The rear container of a mopping robot vacuum holds water in two tanks. A plate under its floor has to carry water from both to a pump, and from there to three drip points over the mop. Design that plate.

Datum: the robot's centre; x left, y rearward, heights above the floor, all in mm. The container is polycarbonate. Its underside has a recess with its ceiling at 13; the robot's belly is at 10, and nothing may hang lower. The recess runs from y 86.6 to 138.7, is about 181 wide in front, spreads rearward by 3.2° on each side, and its rear corners follow a radius of 147.2.

Tank drains open at (±78, 90). The pump's inlet is at (54.5, 95), its outlet at (61.5, 95). Water must leave at (−67, 108), (0, 108) and (67, 108). Screw pilots for 2.2 screws: (±85.7, 112.8).

Clean tap water, emptied and refilled daily. 60,000 a year.

Hoses would need height that isn't there: only 3 mm lies between the container and the belly. So the plate itself is the plumbing. It is injection moulded in polycarbonate, the container's own material, and welded to it along both sides of every channel, which makes the container's floor the channels' lid.

The channels are 3 mm wide and 1.5 mm deep. One runs straight between both drains and branches to the pump's inlet. Another leads from the outlet round to a ring of channels behind the drip points, which joins their common channel on both sides of the middle, so no point is fed only through another's end.

The plate is 2.8 mm thick. Under the drip points' channels, ridges add 0.2 mm and bring the wall there to 1.5.

The drip holes are 1.4 mm, countersunk below. Two sunk screw holes at the sides hold the plate where no channel runs. It has 0.2 mm of play in its recess.

The model, in FreeCAD:

```python
"""Base plate."""

import math
import FreeCAD as App
import Part
from FreeCAD import Vector

DRAFT = 1
SMALL_CLEAR = 2.5
BELLY = 10
BIN_Y = 84.5
BIN_X = 92.7
BIN_FLARE = 3.2
PLATE_R, PLATE_Y, PLATE_TOP, PLATE_SCREWS = 147, 138.5, 13, [(-85.7, 112.8), (85.7, 112.8)]
OUTLETS = [(-67, 108), (0, 108), (67, 108)]
CHANNELS = [[OUTLETS[0], OUTLETS[2]], *[[(s * 31, 108), (s * 31, 119.5), (s * 51, 119.5), (s * 51, 130.5), (0, 130.5)] for s in (-1, 1)]]
PUMP_AT = (58, 95)
PUMP_PORTS = 3.5
DRAINS = [(-78, 90), (78, 90)]


def tan(angle):
    return math.tan(math.radians(angle))


def slot(a, b, width, z0, z1):
    a, b = Vector(*a, z0), Vector(*b, z0)
    along = (b - a).normalize() * (width / 2)
    side = Vector(-along.y, along.x, 0)
    outline = Part.Wire([
        Part.LineSegment(a - side, b - side).toShape(),
        Part.Arc(b - side, b + along, b + side).toShape(),
        Part.LineSegment(b + side, a + side).toShape(),
        Part.Arc(a + side, a - along, a - side).toShape(),
    ])
    return Part.Face(outline).extrude(Vector(0, 0, z1 - z0))


def track(points, width, z0, z1):
    """A band with round ends along the points."""
    slots = [slot(a, b, width, z0, z1) for a, b in zip(points, points[1:])]
    if len(slots) == 1:
        return slots[0]
    return slots[0].multiFuse(slots[1:]).removeSplitter()


def holes(places, diameter, z0, z1):
    return [Part.makeCylinder(diameter / 2, z1 - z0, Vector(x, y, z0)) for x, y in places]


def bin_plan(grow, front, back, z):
    half = BIN_X + grow
    points = [Vector(s * (half + (y - BIN_Y) * tan(BIN_FLARE)), y, z) for s, y in ((-1, front), (1, front), (1, back), (-1, back))]
    return Part.makePolygon(points + points[:1])


def plate_body(z0, z1):
    """The plate's outline at height z1; it narrows down to z0 by the draft."""
    inset = (z1 - z0) * tan(DRAFT)
    plans = [bin_plan(grow - 2.4, BIN_Y + 2.3 - grow, PLATE_Y + grow, z) for grow, z in ((-inset, z0), (0, z1))]
    body = Part.makeLoft(plans, True, True)
    return body.common(Part.makeCone(PLATE_R - inset, PLATE_R, z1 - z0, Vector(0, 0, z0)))


def pump_ports():
    return [(PUMP_AT[0] + s * PUMP_PORTS, PUMP_AT[1]) for s in (-1, 1)]


def water_ways():
    """From both tanks to the pump, and from the pump to the dividing channels."""
    inlet, outlet = pump_ports()
    return [DRAINS, [(inlet[0], DRAINS[0][1]), inlet], [outlet, (76, 99), (76, 114), (51, 125)]]


# It is welded on along both sides of every channel; the ridges that melt are left out
plate = plate_body(BELLY + 0.2, PLATE_TOP)
for channel in CHANNELS:
    plate = plate.fuse(track(channel, 6.5, BELLY, BELLY + 0.3)).removeSplitter()
for channel in CHANNELS + water_ways():
    plate = plate.cut(track(channel, 3, PLATE_TOP - 1.5, PLATE_TOP)).removeSplitter()
plate = plate.cut(holes(OUTLETS, 1.4, BELLY - 1, PLATE_TOP))
plate = plate.cut([Part.makeCone(2.1, 0.3, 1.2, Vector(x, y, BELLY - 0.5)) for x, y in OUTLETS])
plate = plate.cut(holes(PLATE_SCREWS, 5, BELLY, PLATE_TOP - 1.1))
plate = plate.cut(holes(PLATE_SCREWS, SMALL_CLEAR, BELLY, PLATE_TOP))

result = plate.removeSplitter()
Part.show(result)
```
